Two plastic skins meet edge to edge on each flank of a robot's column, with a 0.3 mm gap. Rain and dust must not get through that upright joint.

Behind the joint is a flat metal frame, 3 mm inside the skins' inner faces. A collar inside the skins reaches 332 mm above the floor. At the top, another seal takes up the space above 516. The rear skin comes off together with whatever seals the joint; the front skin is pushed against it afterwards. Screws hold both skins to the frame, with the nearest screw's centre 14 mm ahead of the joint on a 12 mm spacer.

There is a joint on each side, so 200 pieces a year. Temperatures reach 45 °C outside.

The joint needs something soft that fills the 3 mm behind it. Closed-cell foam, 4 mm thick, is squeezed by a quarter there, and it takes up no water.

The strip is 12 mm wide and centred on the joint, so each skin covers about 6 mm of it. That leaves 2 mm to the nearest spacer's edge. Its adhesive holds it to the rear skin, and the front skin laps the free half when it is pushed home. The sheet is sticky over its whole width, so its film liner is slit lengthwise and stays on the free half; otherwise the front skin would drag the foam along and stick to it.

It is 186 mm long, from 330 to 516 mm above the floor: 2 mm past the collar's top edge, and just up to the top seal. A strip that stops 2 mm clear of the collar leaves those 2 mm of joint open straight above it, and driven rain and dust can get in there. This one presses 2 mm onto the collar, and still touches it, by 0.2 mm, when the deck that carries the collar sits 1.8 mm low. The collar stands only 0.75 mm inside the skins, so the free half's lower end is tucked onto the collar's edge before the front skin goes on; beside the collar it would stand in that skin's way. A plain rectangle fits either flank. It is laser cut from self-adhesive sheet, so there is no die to pay for.

The part in CadQuery (millimetres):

```python
"""Seam strip. Stuck along the back cover's edge, down onto the collar; the front cover laps its other half, and both squeeze it against the frame.
Drawn flat and unsqueezed, with its middle at the origin, its length along y and its sticky face at z = 0; SEAM_STRIP_Z holds heights above the floor."""

import cadquery as cq

SPINE_Z = 314
COLUMN_TOP = 522
CAP_T = 2
COLUMN_SEAL_T = 4
SEAM_STRIP_W = 12
UPSTAND_H = 18
FRAME_TOP = COLUMN_TOP - CAP_T
SEAM_STRIP_Z = (SPINE_Z + UPSTAND_H - 2, FRAME_TOP - COLUMN_SEAL_T)  # it presses 2 onto the collar, which can sit 1.8 low with the deck

strip = (
    cq.Workplane("XY")
    .rect(SEAM_STRIP_W, SEAM_STRIP_Z[1] - SEAM_STRIP_Z[0])
    .extrude(COLUMN_SEAL_T)
)

result = strip
```
